Inside a small sealed thruster, this piece holds the shaft's front bearing and keeps the motor's leads away from the shaft. Six a year.

Datum: the stator's front face, measuring forward along the axis. The housing bore is 38.05 mm. The end winding stands 5 mm out of the stator between radii 11.5 and 17 mm, and three sensors on it reach 6.5 mm. The bearing is 19 mm across and 6 mm wide and sits from 3 to 9 mm; the shaft ends at 9 mm. At 11 mm the housing's cap bears on the piece, between radii 16.5 and 18.5 mm. Two lead bundles pass forward at radius 14.2 mm, opposite each other, in insulating bushes 5 mm across. The bearing pushes forward with up to 200 N. The motor's air gap is 0.4 mm, so centring matters. It runs dry.

Centring comes first. The outside is turned to 37.98 mm, so it can shift only 0.035 mm in the bore, under a tenth of the air gap. Outside, bearing seat, shoulder and the winding's channel are all round about one axis, so the piece is turned from 6061 bar; only the lead holes go on the mill. It stays dry and needs no coating.

The winding takes most of the room, so the shield wraps round it. A channel between radii 11 and 17.5 mm clears the copper by 0.5 mm on both sides, and its floor at 7 mm clears the sensors by the same. That leaves an end wall 4 mm thick, and 2 mm where the bearing bears on it, to carry the push out to the cap. The hub keeps 1.5 mm round the bearing.

The middle is closed by 1 mm of metal beyond the shaft's end, so loose leads can't touch anything that turns. Two 5 mm holes take the bushes.

The part in CadQuery (millimetres):

```python
"""End shield. z runs forward along the axis; the stator's front face lies at z = 100."""

import cadquery as cq

EDGE = 0.5  # broken edges
BEARING_R = 9.5
BEARING_W = 6
FRONT_BEARING_Z = 103
BEARING_SEAT_R = BEARING_R + 0.005
PASSAGE_R = 7
STATOR_R = 19
STATOR_Z = 64
STACK = 36
SHIELD_FROM, SHIELD_TO, SHIELD_HUB_R, SHIELD_SKIRT_R, LEAD_R, LEAD_D = 107, 111, 11, 17.5, 14.2, 5  # the end shield keeps the motor's leads off the shaft

NOSE_SPIGOT_R = STATOR_R - 0.01
SHIELD_SKIRT_Z, SHIELD_SEAT_Z = STATOR_Z + STACK + 0.2, FRONT_BEARING_Z + BEARING_W
SHIELD_OUTSIDE = [(NOSE_SPIGOT_R - EDGE, SHIELD_SKIRT_Z), (NOSE_SPIGOT_R, SHIELD_SKIRT_Z + EDGE), (NOSE_SPIGOT_R, SHIELD_TO)]
SHIELD_CHANNEL = [(SHIELD_SKIRT_R, SHIELD_SKIRT_Z), (SHIELD_SKIRT_R, SHIELD_FROM), (SHIELD_HUB_R, SHIELD_FROM), (SHIELD_HUB_R, FRONT_BEARING_Z)]  # takes the end winding
SHIELD_SEAT = [(BEARING_R + 0.3, FRONT_BEARING_Z), (BEARING_SEAT_R, FRONT_BEARING_Z + 0.3), (BEARING_SEAT_R, SHIELD_SEAT_Z), (PASSAGE_R, SHIELD_SEAT_Z), (PASSAGE_R, SHIELD_SEAT_Z + 1),
               (0, SHIELD_SEAT_Z + 1)]
SHIELD_HOLES = [(0, y) for y in (-LEAD_R, LEAD_R)]  # one for the phases, one for the Hall sensors

shield = (
    cq.Workplane("XZ")
    .polyline([*SHIELD_OUTSIDE[::-1], *SHIELD_CHANNEL, *SHIELD_SEAT, (0, SHIELD_TO)])
    .close()
    .revolve(360, (0, 0), (0, 1))
    .copyWorkplane(cq.Workplane("XY", origin=(0, 0, SHIELD_TO)))
    .pushPoints(SHIELD_HOLES)
    .hole(LEAD_D)
)

result = shield
```
